Please design the front cross member of a spraying drone, 500 a year. Origin at its middle, x to the tail, y across, z up. It is 370 mm long.

- An arm socket plugs into each end: 102.6 mm along x, 64.6 mm high, with a 0.2 mm glue line all round. M6 side screws at y ±142, z ±16.
- Two side rails meet the rear wall at y ±172.5, each on two M6 through bolts at z ±24 with a 20 mm lead way between.
- Landing legs meet the underside at (15, ±127), on four M5 each, 34 × 46 mm, the 34 running forward and outward at 49° to x.
- On top, M4 at (-40, ±80) and (22, ±76), and 24 mm lead holes at (18, ±112).
- In front, M4 at y ±90, z 0.
- Below, an antenna on M4 at (18, ±60) and (-42, ±60), with a 16 mm lead hole at (-12, 0).

Each front rotor lifts 370 N, 711 mm from the centre line. Wet with farm chemicals.

The sockets plug into the ends and leads run inside, so the member is a closed box. With the glue line its inside is 103 × 65 mm. I use 2.5 mm walls, which makes 108 × 70 mm outside.

Between the rails the bending is 370 N × (711 - 172.5) mm = 199 N m. The box has about 20,800 mm³, so the stress is near 10 MPa before the holes. Even with a 24 mm hole in the top it stays far below what 6063-T6 bears. Strength doesn't ask for a better alloy, and 6063 extrudes thin and anodises well against the chemicals.

It is sawn to 370 mm and drilled in a jig, which keeps both ends' patterns true to each other. Nobody can hold a nut inside a closed box, so the M4 and M5 positions get plain round holes for self-clinching nuts, 5.4 and 6.4 mm. The M6 bolts run right through both walls.

The model, in CadQuery:

```python
"""Front frame."""

import math
import cadquery as cq

FRAME_Z = 562
END_X, END_RISE, FOLD_LEAN = 294, 57, 7  # middles of the end frames; their tops lean toward the tail by so many degrees
HALF_WIDTH = 185
FRONT = cq.Location((-END_X, 0, FRAME_Z - END_RISE), (0, 1, 0), FOLD_LEAN)
CLINCH = {3: (4.2, 6.3, 1.5), 4: (5.4, 7.9, 2), 5: (6.4, 8.7, 2)}  # self-clinching nuts: shank and its hole, body, height
CLEAR = {3: 3.4, 4: 4.5, 5: 5.5, 6: 6.6, 8: 8.4}
BOX_W = 108
BOX_H = 70
BOX_WALL = 2.5
RAIL_W = 25
RAIL_Y = HALF_WIDTH - RAIL_W / 2
BOLT_Z, LEG_SCREW = 24, (142, 16)  # through bolts of the rail joints; side screws of the hinge sockets
WAY_D = 20
WINDOW_D, GROMMET_D, FRONT_WINDOW = 24, 16, (18, 112)
SKID_Y = 231
SKID_SPLAY = 12.5
SKID_LINE = [(-280, 480), (-387, 140), (-365, 12.5), (-260, 12.5), (-156, 100), (156, 100), (265, 12.5), (387, 12.5), (387, 225), (273, 596)]
FOOT_SCREWS = (17, 23)
NOSE_SCREWS = (90, 0)
DECK_POSTS = [(-40, 80), (22, 76)]
LINK_SCREWS = (30, 60)
LINK_X = -12


def both(x, y):
    return [(x, y), (x, -y)]


def four(x, y):
    return [(x, y), (-x, y), (-x, -y), (x, -y)]


def skid_corner(side, x, z):
    """A corner of a splayed skid's line, in the frame's own coordinates."""
    y = side * (SKID_Y - z * math.tan(math.radians(SKID_SPLAY)))
    return cq.Vector(*(FRONT.inverse * cq.Location((x, y, z))).toTuple()[0])


def foot_plane(side):
    """Where a leg's axis meets the frame's underside: x toward the lean of the leg."""
    top, knee = [skid_corner(side, x, z) for x, z in SKID_LINE[:2]]
    up = (top - knee).normalized()
    at = knee + up * ((-BOX_H / 2 - knee.z) / up.z)
    return cq.Plane(origin=at, xDir=cq.Vector(-up.x, -up.y, 0), normal=cq.Vector(0, 0, 1))


def drill(plane, spots, d, depth, through=False):
    return cq.Workplane(plane).pushPoints(spots).circle(d / 2).extrude(depth, both=through)


frame = (
    cq.Workplane("XY")
    .box(BOX_W, 2 * HALF_WIDTH, BOX_H)
    .edges("|Y")
    .fillet(BOX_WALL)
    .cut(cq.Workplane("XY").box(BOX_W - 2 * BOX_WALL, 2 * HALF_WIDTH, BOX_H - 2 * BOX_WALL))
)

# front and back walls
frame = (
    frame.cut(drill("YZ", four(RAIL_Y, BOLT_Z) + four(*LEG_SCREW), CLEAR[6], BOX_W, through=True))
    .cut(drill("YZ", [(-RAIL_Y, 0), (RAIL_Y, 0)], WAY_D, BOX_W))
    .cut(drill("YZ", [(s * NOSE_SCREWS[0], NOSE_SCREWS[1]) for s in (-1, 1)], CLINCH[4][0], -BOX_W))
)

# top
frame = (
    frame.cut(drill("XY", [spot for post in DECK_POSTS for spot in both(*post)], CLINCH[4][0], BOX_H))
    .cut(drill("XY", both(*FRONT_WINDOW), WINDOW_D, BOX_H))
)

# underside
frame = (
    frame.cut(drill("XY", [(LINK_X + x, y) for x, y in four(*LINK_SCREWS)], CLINCH[4][0], -BOX_H))
    .cut(drill("XY", [(LINK_X, 0)], GROMMET_D, -BOX_H))
)
for side in (-1, 1):
    frame = frame.cut(drill(foot_plane(side), four(*FOOT_SCREWS), CLINCH[5][0], BOX_H / 2, through=True))

result = frame
```
